A sheet-metal shop builds a battery cabinet with two DC ports on its back. A port without a plug is still live, at up to 237 V, so it needs a guard that only a screwdriver can remove.

Measured from the port's middle and the panel's face:

- The port's flange is 76 mm long, 25 mm wide and 3 mm thick.
- Its body, 51 x 19 mm, stands 18 mm out. The contacts lie 8 mm behind its front face, in three mouths.
- The panel has M4 threads 48 mm from the middle, at both ends of the port. They are bare of paint and earthed.
- Room: 13.5 mm to either side, because the other port's guard and the cabinet's cover are close; 60 mm lengthwise.
- No finger or plug may enter the mouths, and metal must stay 5 mm from live contacts, also when the guard is pushed.
- Indoors, 0 to 40 °C.
- Two per cabinet, 6,000 a year.

The guard has to bridge a port that stands 18 mm out and reach a thread beyond each end. A strip bent to a hat does this with four bends, on machines that the shop already has.

It is 1.2 mm galvanised steel, 25 mm wide, as wide as the port's flange. That leaves 1 mm to the limit on either side. The long sides are open, but the hat is 18.5 mm deep inside, so only 0.5 mm remains over the mouths, and neither finger nor plug gets in. If someone pushes it, it comes to rest on the port's face, with the contacts still 8 mm away.

Inside it is 78 mm long, 1 mm more than the flange at each end. The 14 mm feet have 4.5 mm holes at 48 mm, which keeps an 8 mm screw head 3.8 mm from the upright leg.

Zinc needs no paint, so the screws also earth the guard.

The part in build123d (millimetres):

```python
"""Port cover."""

from build123d import *

WALL_T = 1.2
BEND_R = 1.2
BEND_SHARE = 0.8  # thicker sheet is bent on this share of its thickness
M4_CLEAR = 4.5
SIDES = (-1, 1)
RETAINER_T = 2
PORT_OUT = 18
GUARD_L, GUARD_W, GUARD_D, GUARD_FOOT, GUARD_HOLE_X = 78, 25, PORT_OUT + 0.5, 14, 48


def bend_radius(t):
    return max(BEND_R, BEND_SHARE * t)


def folded(t, way, start, end, *corners):
    """Sheet t thick, bent at the corners of its middle line, from start to end along way."""
    plane = {"x": Plane.YZ.offset(start), "y": Plane.XZ.offset(-end), "z": Plane.XY.offset(start)}[way]
    with BuildPart() as strip:
        with BuildSketch(plane):
            with BuildLine():
                FilletPolyline(*corners, radius=bend_radius(t) + t / 2)
            trace(line_width=t)
        extrude(amount=end - start)
    return strip.part


def holes(places, d):
    with Locations(*places):
        Cylinder(d / 2, 2 * RETAINER_T + 0.2, mode=Mode.SUBTRACT)


t = WALL_T
length = GUARD_L
width = GUARD_W
depth = GUARD_D
foot = GUARD_FOOT
hole_x = GUARD_HOLE_X

m, x, tip = t / 2, (length + t) / 2, length / 2 + t + foot
with BuildPart() as piece:
    add(folded(t, "y", -width / 2, width / 2, (-tip, m), (-x, m), (-x, depth + m), (x, depth + m), (x, m), (tip, m)))
    holes([(s * hole_x, 0) for s in SIDES], M4_CLEAR)

result = piece.part
```
